Needed: the rear half of a toy's gear case, 200,000 a year. It meets the front half in the plane of the shafts; z counts from the floor, x from the middle.

Two fixed 2 mm shafts, 26 mm long, lie across at z 92 and 104.5, and the loose gears on them fill x -10.8 to 0. A crankshaft turns at z 80 on 6 mm journals, between x 10.8 and 17.1 on each side. Its clutch hub ends at x -5.5, and a spring pushes it that way with 6 N. A leg that is held can load the crank with 17 N at x 21.5. The motor stands above z 119: 20.1 mm across, 15.1 mm over its flats, 25 mm long. A 6.1 mm boss stands out of each end, by up to 1.6 mm, and two terminals out of the top at x ±6.6. Gears reach 10.3 mm behind the plane, and a battery bay begins at 14 mm. A circuit board is carried 12 mm behind the plane, at x ±20, z 143.5. The front half offers screw holes at x ±7, z 63.8 and ±15.5, 126, and 2.1 mm dowel holes at ±15.5, 135. One of the screws that mount it in the toy sits at x 0, z 63.8; its 4.4 mm head stands 1.9 mm behind the plane, and is driven from behind once the case is closed. A 1.6 mm lamp cord for each skate passes the case at x ±21, z 130, and must be gripped there.

Splitting the case through the shafts turns every bearing into a half round that the mould's core can form, without slides. ABS with 1.5 mm walls is stiff enough, and the acetal journals run well in it.

The crank's bearings are 6.2 mm wide and extend outward to x 16.9, 5.9 mm long. With 17 N at x 21.5, the nearer bearing takes about 22 N, or 0.6 MPa.

The inside is 11.2 mm deep, so the gears clear it by 0.9 mm. The back lies at 12.7 mm, 1.3 mm short of the battery bay. A rib 0.15 mm beyond the gears' ends keeps them in mesh, and the side wall holds their other ends. A second rib stands 0.25 mm behind the clutch hub and stops it if the spring makes it creep.

The motor lies in a cradle shaped to its flats, so it cannot turn. Two bosses carry the board, and two 2 mm pins line up the halves.

The part in FreeCAD (millimetres):

```python
"""Gearbox rear."""

import math
import FreeCAD as App
import Part
from FreeCAD import Vector

THIN = 1.6
RIB = 1.2
DRAFT, PIN_DRAFT = 1.0, 0.6
PILOT = 1.9
CLEAR = 2.6
BOSS = 5.0
WELL = 4.9
PEG = 2
MODULE = 0.5
SMALL = 10
MIDDLE = 40
OUTPUT = 38
GEAR_Y, CRANK_Z = -5, 80
MIDDLE_Z = CRANK_Z + MODULE * (SMALL + OUTPUT) / 2
CROWN_Z = MIDDLE_Z + MODULE * (SMALL + MIDDLE) / 2
MOTOR_Z, MOTOR_D, MOTOR_FLATS, MOTOR_LONG, MOTOR_BOSS, MOTOR_TAB_X = CROWN_Z + 14.5, 20.1, 15.1, 25, 6.1, 6.6
MOTOR_TOP = MOTOR_Z + MOTOR_LONG
SHAFT = 2
SHAFT_LONG = 26
CLUTCH_X = -4
CASE_HALF, CASE_DEEP, CASE_SHALLOW, CASE_FOOT = 11, 11.2, 9.7, 61
HUB_D = 6
DISC_X = 17.1
EAR, FOOT_Z, CLIP_X, CLIP_Z = 2, 63.8, 21, 130
CASE_SCREWS = [(s * x, z) for x, z in ((7, FOOT_Z), (15.5, 126)) for s in (1, -1)]
CASE_DOWELS = [(15.5, 135), (-15.5, 135)]
BOARD_Y = 7
BOARD_SCREWS = [(20, 143.5), (-20, 143.5)]
PINCH = 1.4


def on(axis, at, level):
    """A point at a level along an axis; at reads (y, z), (x, z) or (x, y)."""
    u, v = at
    return {"x": Vector(level, u, v), "y": Vector(u, level, v), "z": Vector(u, v, level)}[axis]


def rounded(x, z, y, radius):
    """The outline of a rounded rectangle at a level of y."""
    (x0, x1), (z0, z1) = x, z
    r, k = radius, radius * (1 - math.sqrt(0.5))
    p = [Vector(a, y, b) for a, b in (
        (x0 + r, z0), (x1 - r, z0), (x1 - k, z0 + k),
        (x1, z0 + r), (x1, z1 - r), (x1 - k, z1 - k),
        (x1 - r, z1), (x0 + r, z1), (x0 + k, z1 - k),
        (x0, z1 - r), (x0, z0 + r), (x0 + k, z0 + k))]
    edges = []
    for i in range(0, 12, 3):
        edges.append(Part.LineSegment(p[i], p[i + 1]).toShape())
        edges.append(Part.Arc(p[i + 1], p[i + 2], p[(i + 3) % 12]).toShape())
    return Part.Wire(edges)


def between(x, z, start, end, radius, draft=DRAFT):
    """A rounded rectangle extruded along y; it narrows by draft from start to end."""
    outline = rounded(x, z, start, radius)
    if not draft:
        return Part.Face(outline).extrude(Vector(0, end - start, 0))
    less = abs(end - start) * math.tan(math.radians(draft))
    far = rounded((x[0] + less, x[1] - less), (z[0] + less, z[1] - less), end, radius - less)
    return Part.makeLoft([outline, far], True, True)


def rib(x, z, deep):
    """A rib that widens by the draft from y = 0 to its root."""
    more = deep * math.tan(math.radians(PIN_DRAFT))
    return Part.makeWedge(x[0], 0, z[0], z[0] - more, x[0] - more,
                          x[1], deep, z[1], z[1] + more, x[1] + more)


def pin(axis, at, d, start, end, draft=PIN_DRAFT):
    base = on(axis, at, start)
    way = on(axis, at, end) - base
    long = abs(end - start)
    if not draft:
        return Part.makeCylinder(d / 2, long, base, way)
    return Part.makeCone(d / 2, d / 2 - long * math.tan(math.radians(draft)), long, base, way)


def pilot(at, start, end):
    """The cored hole for a tapping screw, with a lead-in at its mouth."""
    lead = 0.3
    way = 1 if end > start else -1
    mouth = Part.makeCone(PILOT / 2 + lead + 0.1, PILOT / 2, lead + 0.1,
                          on("y", at, start - 0.1 * way), Vector(0, way, 0))
    return mouth.fuse(pin("y", at, PILOT, start + lead * way, end))


def case_form(grow):
    """The rear half of the gearbox's rooms, grown by grow; y = 0 is the plane of the shafts."""
    rooms = ((CASE_HALF, CRANK_Z - 10.9, CROWN_Z + 0.5, CASE_DEEP), (CASE_HALF - 0.3, CROWN_Z - 2, MOTOR_Z - THIN, CASE_SHALLOW),
             (MOTOR_D / 2 + 0.25, MOTOR_Z - 0.1, MOTOR_TOP + 0.2, MOTOR_FLATS / 2 + 0.05))
    return [between((-half - grow, half + grow), (low - grow, top + grow), 0, deep + grow, 0.6 + grow, PIN_DRAFT) for half, low, top, deep in rooms]


def case_bores():
    return [pin("x", (0, z), SHAFT, -SHAFT_LONG / 2 - 0.1, SHAFT_LONG / 2 + 0.1, 0) for z in (MIDDLE_Z, CROWN_Z)] + [
        pin("x", (0, CRANK_Z), HUB_D + 0.2, -DISC_X, DISC_X, 0), pin("z", (0, 0), MOTOR_BOSS + 0.1, MOTOR_Z - 3, MOTOR_TOP + 3, 0),
        *[Part.makeBox(2.4, 3, 4, Vector(s * MOTOR_TAB_X - 1.2, -1.5, MOTOR_TOP - 1)) for s in (1, -1)]]


def case_rear():
    reach = BOARD_Y - GEAR_Y
    hubs = [pin("x", (0, z), 5, -SHAFT_LONG / 2 - 1.4, SHAFT_LONG / 2 + 1.4, 0) for z in (MIDDLE_Z, CROWN_Z)]
    hubs.append(pin("x", (0, CRANK_Z), HUB_D + 3, 0.2 - DISC_X, DISC_X - 0.2, 0))
    rear = Part.makeBox(60, 20, 60, Vector(-30, 0, 60))
    hubs = [hub.common(rear).Solids[0] for hub in hubs]

    forms = case_form(1.5)
    half = forms[0].fuse(forms[1:] + hubs).removeSplitter()
    half = half.fuse([
        between((-10.2, 10.2), (CASE_FOOT, CRANK_Z - 11), 0, EAR, 3),
        between((-18.7, 18.7), (122.8, 140), 0, EAR, 3),  # flanges
        between((-CLIP_X - 2.2, CLIP_X + 2.2), (CLIP_Z - 2.7, CLIP_Z + 2.7), 0, EAR, 1),
        between((-23.2, 23.2), (136, MOTOR_TOP + 2.7), 0, EAR, 3),
    ]).removeSplitter()
    half = half.fuse([pin("y", at, BOSS, reach, 1, -PIN_DRAFT) for at in BOARD_SCREWS]).removeSplitter()
    half = half.cut(case_form(0)).removeSplitter()
    half = half.fuse([
        rib((0.15, 0.15 + RIB), (MIDDLE_Z - 3, CROWN_Z + 3), CASE_SHALLOW + 0.5),  # keeps the loose gears in mesh
        rib((0.15, 0.15 + RIB), (MIDDLE_Z - 3, CROWN_Z + 1), CASE_DEEP + 0.5),
    ]).removeSplitter()
    half = half.cut(case_bores()).removeSplitter()
    for s in (1, -1):  # keyholes: a skate's cord snaps in from the side, and is gripped all round
        slot = Part.makeBox(4, 4, PINCH - 0.35, Vector(s * (CLIP_X + 2) - 2, -1, CLIP_Z - (PINCH - 0.35) / 2))
        half = half.cut([pin("y", (s * CLIP_X, CLIP_Z), PINCH, -1, 3, 0), slot])
    # backs the clutch hub against its spring
    half = half.fuse(rib((-CASE_HALF - 0.5, CLUTCH_X - 1.75), (CRANK_Z - 4.8, CRANK_Z - 4.8 + RIB), CASE_DEEP + 0.5)).removeSplitter()
    half = half.cut([pin("y", at, CLEAR, -1, 3, 0) for at in CASE_SCREWS])
    wide, high = WELL + 0.2, WELL + 2.2
    half = half.cut(between((-wide / 2, wide / 2), (FOOT_Z - 1 - high / 2, FOOT_Z - 1 + high / 2), -1, 3, 2, 0))  # room for the lowest mount screw
    half = half.cut([pilot(at, reach, 1.4) for at in BOARD_SCREWS])
    return half.fuse([pin("y", at, PEG, 0, -1.8, 2) for at in CASE_DOWELS]).removeSplitter()


result = case_rear()
Part.show(result)
```
